- A fixed vertical post on which one corner of a shuttle's wheel carrier slides.
- Held at its middle (the datum) by a block 26 mm high with a bore of 24.98 mm and an M8 set screw from one side, at mid-height.
- Two PTFE-lined bushes, 25 mm bore and 15 long, ride on it 78 mm apart. Their centres are at −21.5 and +56.5 with the carrier up, and at −56.5 and +21.5 with it down.
- With the carrier down, each bush pushes sideways with up to 5.0 kN, in opposite directions.
- Dry and indoors, 1.5 million strokes.
- 1,200 a year, four to a shuttle.

With the carrier down, the lower bush pushes 43.5 mm below the block's edge: 5.0 kN × 43.5 mm = 218 N m. In a 25 mm round that is 142 MPa, which suits 42CrMo4.

The bushes' outer ends reach 64 mm either way, so the post is 128 long; any shorter and a bush would hang over the end. Both ends have a 1 mm chamfer to lead into the linings.

PTFE lining wants a smooth, true surface. I start from 1 inch bright bar, face and chamfer it, and grind it centreless to Ø24.97 over its whole length. One diameter then serves both the bushes and the block's 24.98 bore, and the post slides in from the end.

A flat at mid-length, 8.4 high and 1.5 deep, takes the set screw's tip. It stops the post from moving endwise, and any burr stays below the ground surface.

CAD program (build123d, mm):

```python
"""Guide post. z = 0 is its middle."""

from build123d import *

CHANGE_THROW = 17.5
CARRIER_IN = 437
POST_Y = 405
POST_D = 25
POST_FLAT = (8.4, 1.5)
POST_FIT = POST_D - 0.03
LUG = 15
LUG_PLAY = 1
NOSE = 26
BRACKET = (44, CARRIER_IN - POST_Y + 21, NOSE + 2 * (CHANGE_THROW + LUG + LUG_PLAY))
POST_L = BRACKET[2] + 2 * CHANGE_THROW


def block(x0, x1, y0, y1, z0, z1, mode=Mode.ADD):
    with Locations(((x0 + x1) / 2, (y0 + y1) / 2, (z0 + z1) / 2)):
        Box(abs(x1 - x0), abs(y1 - y0), abs(z1 - z0), mode=mode)


def outline(points, radius=0, plane=Plane.XY):
    with BuildSketch(plane) as sketch:
        Polygon(*points, align=None)
        if radius:
            fillet(sketch.vertices(), radius)
    return sketch.sketch


def turned(corners):
    """Revolves (radius, z) corners about z; a third number is that corner's chamfer."""
    points = []
    for k, (r, z, *edge) in enumerate(corners):
        neighbours = (corners[k - 1], corners[(k + 1) % len(corners)]) if edge else ()
        points += [tuple(Vector(r, z) + (Vector(*n[:2]) - Vector(r, z)).normalized() * edge[0])[:2] for n in neighbours] or [(r, z)]
    revolve(outline(points, plane=Plane.XZ), Axis.Z)


with BuildPart() as part:
    turned([(0, -POST_L / 2), (POST_FIT / 2, -POST_L / 2, 1), (POST_FIT / 2, POST_L / 2, 1), (0, POST_L / 2)])
    block(POST_D / 2 - POST_FLAT[1], POST_D, -POST_D, POST_D, -POST_FLAT[0] / 2, POST_FLAT[0] / 2, Mode.SUBTRACT)  # the set screw's tip sits in here

result = part.part
```
